This is the on/off key in the chest of a toy robot, pressed by a child's thumb; 120,000 a year. Take the seat on the back of the chest strip as zero, with plus toward the child. The strip has a hexagonal opening, 10.06 mm across flats, with two corners level. Behind the seat is a hexagonal recess, 12.2 mm across flats and open to the rear. The rim round the opening stands at +3.6 mm. On the same axis sits a switch with a 3.5 mm round button. Its top must rest at −2.1 mm, where it is already pressed by 0.3 mm; it then has 1.0 mm of travel left and pushes back with 1.6 N. The key must not fall out forward or rattle, and should end its stroke level with the rim. Allow for a 30 N push.

The switch supplies both the spring and the stroke, so the key only has to guide, stay in and reach the button. I mould it in ABS as a hexagonal cap, 9.6 mm across flats, which leaves 0.23 mm a side in the opening. Its top stands at +4.6 mm: after 1.0 mm of travel it is level with the rim.

A 1 mm flange, 11.8 mm across flats, bears on the seat from behind. It laps the opening by almost 0.9 mm a side and has 0.2 mm of room in the recess. The switch's preload holds it there, which stops the rattle.

The cap is cored out to a 1.4 mm top and 1.2 mm sides. A central stem of 3 mm runs down to −2.1 mm and meets the button. At 30 N it carries 30 / 7.1 = 4 MPa.

The model, in CadQuery:

```python
"""Power key. Z points toward the child and Y up; the seat, the brief's zero, lies at Z = 33, and the key's axis at X = 0, Y = 222."""

import math
import cadquery as cq


def lean(degrees):
    return math.tan(math.radians(degrees))


def polar(r, degrees, at=(0, 0)):
    return (at[0] + r * math.cos(math.radians(degrees)), at[1] + r * math.sin(math.radians(degrees)))


TAPER = 0.7  # ribs, bosses, pins and bores
POWER_KEY = (0, 222)
BOARD_T = 1.6
KEY_AT = 24.6
TACT = (6, 3.5, 4.7, 1)  # tactile switch: square, case, and the height and travel that are left with the key pressing it by 0.3
KEY_SEAT = 33
ACROSS = 9.6  # the key's hexagon, over its flats


def hexagon(across, at=(0, 0), turn=0):
    return [polar(across / math.sqrt(3), turn + 60 * k, at) for k in range(6)]


def section(by, z, ease=1.2):
    """The key's outline at height z, moved inward, with eased corners."""
    p = [cq.Vector(x, y, z) for x, y in hexagon(ACROSS - 2 * by, POWER_KEY)]
    edges = []
    for k in range(6):
        before, corner, after = p[k - 1], p[k], p[(k + 1) % 6]
        along = (after - corner).normalized() * ease
        start = corner + (before - corner).normalized() * ease
        edges.append(cq.Edge.makeBezier([start, corner, corner + along]))
        edges.append(cq.Edge.makeLine(corner + along, after - along))
    return cq.Wire.assembleEdges(edges)


def rounded_hexagon(across, r, z):
    core = (across - 2 * r) / math.cos(math.radians(30))
    return cq.Workplane("XY", origin=(*POWER_KEY, z)).polygon(6, core).offset2D(r)


def loft(levels, ruled=True):
    return cq.Workplane(obj=cq.Solid.makeLoft([section(*level) for level in levels], ruled))


top = 37.6
foot = KEY_AT + BOARD_T + TACT[2]

# A level: how far the outline has moved in, and its height
base, shoulder, crown = (0, KEY_SEAT - 0.5), (0.1, top - 0.6), (0.7, top)


def toward(level, distance=0.2):
    """The level at a distance from the shoulder, measured along the corner."""
    by, z = level[0] - shoulder[0], level[1] - shoulder[1]
    part = distance / math.hypot(by / math.cos(math.radians(30)), z)
    return (shoulder[0] + by * part, shoulder[1] + z * part)


# The plate with its eased bevel
low, high = toward(base), toward(crown)
middle = tuple((a + 2 * b + c) / 4 for a, b, c in zip(low, shoulder, high))
pillow = loft([base, low]).union(loft([low, middle, high], ruled=False)).union(loft([high, crown]))

flange = rounded_hexagon(ACROSS + 2.2, 1, KEY_SEAT - 1).extrude(1)

# The hollow leaves a drafted post in the middle
post = cq.Workplane(obj=cq.Solid.makeCone(1.5, 1.5 + 15 * lean(TAPER), 15, cq.Vector(*POWER_KEY, 30)))
cavity = rounded_hexagon(ACROSS - 2.4, 0.5, KEY_SEAT - 1.1).extrude(top - 1.4 - (KEY_SEAT - 1.1), taper=1).cut(post)

# The pin that presses the switch
pin = cq.Workplane("XY", origin=(*POWER_KEY, foot)).circle(3.04 / 2).extrude(KEY_SEAT - 0.5 - foot)

result = flange.union(pillow).cut(cavity).union(pin)
```
